- Folding blade for a two-blade drone propeller, 762 mm across, that turns anticlockwise seen from above.
- Each pair lifts 91 N at 3,500 rpm for long spells, and 144 N at 4,400 rpm in bursts.
- Pivot: a steel bush 10 mm across, 42 mm from the rotor's axis, between two plates 11 mm apart. Washers and a spring, 18 mm across, take 2 mm of that gap.
- The plates reach 10 mm past the pivot.
- A block of 45 x 23 mm, centred on the axis, fills the hub; the blade must pass it and fold by at least 90° each way.
- Sun, damp, chemicals, grit.
- 12,000 a year, at a price that lets farmers treat it as a wearing part.

Price and number call for moulding, and PA6-GF30 is stiff enough for it. Gated at the heel, the melt runs outward and lays the glass fibres along the span, the way the blade is pulled.

That pull rules the root. At about 59 g, with its middle near 160 mm radius, the blade pulls 2.0 kN at 4,400 rpm. The eye is solid, 32 mm wide and 6 mm thick, with an 18 mm boss that fills the 9 mm left between the washers. Through the 10.15 mm hole the mean stress is 2,000 / 156 = 13 MPa. It peaks higher at the hole's sides, so fatigue must be tested.

The chord grows to 53 mm about 83 mm from the pivot and narrows to 9 mm at the tip. The twist gives about 15 inches of pitch over the outer half. The neck rises slightly, so the pull works against the lift's bending. Blades are paired by weight to 0.1 g.

The part in CadQuery (millimetres):

```python
"""Anticlockwise blade. The origin lies on the pivot, 42 mm from the rotor's axis, halfway up the eye; x runs outward along the blade, and z up."""

from itertools import pairwise
from math import radians, tan
import cadquery as cq

PROP_D, BLADE_PIVOT, BLADE_ROOT, BLADE_EYE, BLADE_HOLE = 762, 42, 6, 32, 10.15  # the root is wide and flat, so that its gate can pack it
BLADE_HEEL, BLADE_BOSS = (3, 18.4), (18, 9)  # how far the eye's round end and the gate's flat lie behind the pivot; diameter and height of the boss round the hole
BLADE_TIP = PROP_D / 2 - BLADE_PIVOT
BLADE_ROWS = ((13, -16, 0, 16, 0, 5.9, 5.5), (24, -15, 1.3, 17, -0.3, 5.9, 5), (38, -14.5, 4, 23, -3.5, 5.8, 3), (58, -15, 7.5, 31, -8, 5.2, 1.2), (83, -16, 9.5, 34, -7.5, 4.7, 1),
              (120, -15, 9.5, 32, -5.5, 4.3, 1), (160, -14, 8, 29.5, -4, 4, 1), (210, -12, 6, 25, -3, 3.5, 1), (260, -10.5, 3.5, 20, -2.5, 3, 1),
              (300, -9, 1.5, 16, -3, 2.6, 1), (322, -8, 0.5, 13.5, -3, 2.3, 1), (333, -6.5, 0, 11, -3, 2, 1), (BLADE_TIP, -2.5, -1, 6.5, -2.5, 1.5, 1))
BLADE_SECTIONS = 34


def slope(angle):
    return tan(radians(angle))


def airfoil(span, lead_y, lead_z, trail_y, trail_z, thick, edge):
    lead, trail = cq.Vector(span, lead_y, lead_z), cq.Vector(span, trail_y, trail_z)
    camber = 0.3 * (thick - edge) * min(span / 60, 1)
    fullness = ((0, 0), (0.08, 0.55), (0.3, 1), (0.55, 0.85), (0.8, 0.42), (1, 0))
    upper, lower = ([lead + (trail - lead) * along + cq.Vector(0, 0, way * (edge + (thick - edge) * full) / 2 + camber * 4 * along * (1 - along)) for along, full in fullness] for way in (1, -1))
    steps = [along ** 0.8 for along, _ in fullness]
    return cq.Wire.assembleEdges([
        cq.Edge.makeSpline(upper, parameters=steps),
        cq.Edge.makeLine(upper[-1], lower[-1]),
        cq.Edge.makeSpline(lower[::-1], parameters=[1 - s for s in steps[::-1]]),
        cq.Edge.makeLine(lower[0], upper[0]),
    ])


def blade_row(span):
    """The section at any span, on curves that pass through the rows and never overshoot them."""
    rates = [[(v - u) / (b[0] - a[0]) for u, v in zip(a, b)] for a, b in pairwise(BLADE_ROWS)]
    slopes = [rates[0], *([2 * p * q / (p + q) if p * q > 0 else 0 for p, q in zip(a, b)] for a, b in pairwise(rates)), rates[-1]]
    k = sum(row[0] < span for row in BLADE_ROWS[1:-1])
    step = BLADE_ROWS[k + 1][0] - BLADE_ROWS[k][0]
    t = (span - BLADE_ROWS[k][0]) / step
    return [(1 - t) ** 2 * ((1 + 2 * t) * a + t * step * p) + t * t * ((3 - 2 * t) * b + (t - 1) * step * q) for a, b, p, q in zip(*BLADE_ROWS[k:k + 2], *slopes[k:k + 2])]


def blade_rows(hand):
    root = BLADE_ROWS[0][0]
    rows = [blade_row(root + k * (BLADE_TIP - root) / (BLADE_SECTIONS - 1)) for k in range(BLADE_SECTIONS)]
    return [(span, hand * lead_y, lead_z, hand * trail_y, *rest) for span, lead_y, lead_z, trail_y, *rest in rows]


hand = -1

centre, flat = BLADE_HEEL
eye_r = BLADE_EYE / 2 + 0.1
root_end = BLADE_ROWS[0][0] + 1

blade = cq.Workplane(obj=cq.Solid.makeLoft([airfoil(*row) for row in blade_rows(hand)]))
eye = (
    cq.Workplane("XY")
    .moveTo(-centre, eye_r)
    .threePointArc((-centre - eye_r, 0), (-centre, -eye_r))
    .lineTo(root_end, -eye_r)
    .lineTo(root_end, eye_r)
    .close()
    .extrude(BLADE_ROOT / 2, both=True, taper=1.5)
)

# the gate's flat, drafted both ways from the middle
lean = BLADE_ROOT * slope(0.6)
heel = (
    cq.Workplane("XZ")
    .polyline([(-flat, 0), (-flat + lean, BLADE_ROOT), (-flat - 10, BLADE_ROOT), (-flat - 10, -BLADE_ROOT), (-flat + lean, -BLADE_ROOT)])
    .close()
    .extrude(BLADE_EYE, both=True)
)
part = blade.union(eye).cut(heel)

for way in (1, -1):
    part = part.union(cq.Workplane(obj=cq.Solid.makeCone(
        (BLADE_BOSS[0] + 0.1) / 2, BLADE_BOSS[0] / 2, (BLADE_BOSS[1] - BLADE_ROOT) / 2,
        cq.Vector(0, 0, way * BLADE_ROOT / 2), cq.Vector(0, 0, way),
    )))

result = part.cut(cq.Workplane("XY").circle(BLADE_HOLE / 2).extrude(BLADE_ROOT, both=True))
```
